Oil at 103 MPa, at most 105 MPa, drives this ram in a hand crimping tool, and it presses a die with up to 160 kN. All places are from the floor of its 44 mm bore, which has a 3 mm corner radius and oil ports within a 32 mm circle: a 32 mm guide hole lies at 49 to 51 mm, the die's back stands at 72 mm when the dies meet, 17 mm of travel is wanted, and a return spring (33 mm inside, 40 mm outside, 200 to 415 N) ends at 13.5 mm when the ram is home. A 38 x 3 O-ring with a 2 mm back-up ring seals it, the die touches it only with two lands 3.5 mm wide on either side of a 12 mm hollow, and the yearly need is 4,000.

The die's two lands cover about 186 mm² of the ram's end, so 160 kN presses there with 860 MPa. That calls for hardened steel: 42CrMo4 at 45 HRC, turned from bar, with piston and rod ground.

The length follows from the travel: 72 − 17 = 55 mm. The piston is 43.95 mm across and 13.5 mm long, up to the spring. Its groove is 38.8 mm across, which squeezes the 3 mm cord by 13%, and 5.8 mm wide to hold the back-up ring as well. The rod is 31.85 mm, free in its guide and inside the spring.

A 22 mm hole, 42 mm deep from behind, saves 0.12 kg. The wall round it carries 105 × (1,520 − 380) / 387 = 309 MPa of lengthwise compression at the rod's undercut. The oil in the hole also stretches it round by 105 × (31.25² + 22²) / (31.25² − 22²) = 311 MPa. Together, with the oil's 105 MPa on the inner face, that makes an equivalent stress of about 550 MPa, against a yield of about 1,300 MPa at 45 HRC. 13 mm of solid steel remains behind the die. A 3 mm chamfer clears the bore's corner, and a shallow 34 mm recess lets oil spread from the ports when the ram is home.

The part in CadQuery (millimetres):

```python
"""Ram."""

import cadquery as cq

BORE_D = 44
FLOOR_R = 3
ROD_HOLE_D = 32
ROD_D, RAM_L = ROD_HOLE_D - 0.15, 55
PISTON_D, PISTON_L, PISTON_RECESS, RAM_HOLLOW = 43.95, 13.5, (34, 0.8), (22, 42)
PISTON_CHAMFERS = FLOOR_R, 0.2  # behind and ahead
GROOVE_D = 38.8
GROOVE_X = 3.3
GROOVE_W = 5.8

# DIN 509 E undercut on the rod, where it ends against the piston's shoulder
UNDERCUT_D, UNDERCUT_R = ROD_D - 0.6, 0.6

behind, ahead = PISTON_CHAMFERS
ram = (
    cq.Workplane("XZ")
    .moveTo(0, 0)
    .lineTo(PISTON_D / 2 - behind, 0)
    .lineTo(PISTON_D / 2, behind)
    .lineTo(PISTON_D / 2, PISTON_L - ahead)
    .lineTo(PISTON_D / 2 - ahead, PISTON_L)
    .lineTo(UNDERCUT_D / 2 + UNDERCUT_R, PISTON_L)
    .tangentArcPoint((UNDERCUT_D / 2, PISTON_L + UNDERCUT_R), relative=False)
    .lineTo(UNDERCUT_D / 2, PISTON_L + 1.4)
    .lineTo(ROD_D / 2, PISTON_L + 2.5)
    .lineTo(ROD_D / 2, RAM_L - 0.5)
    .lineTo(ROD_D / 2 - 0.5, RAM_L)
    .lineTo(0, RAM_L)
    .close()
    .revolve(360, (0, 0, 0), (0, 1, 0))
)

for d, depth in (PISTON_RECESS, RAM_HOLLOW):
    ram = ram.cut(cq.Workplane("XY").circle(d / 2).extrude(depth))

groove = (
    cq.Workplane("XY")
    .workplane(offset=GROOVE_X)
    .circle(BORE_D / 2)
    .circle(GROOVE_D / 2)
    .extrude(GROOVE_W)
)

result = ram.cut(groove)
```
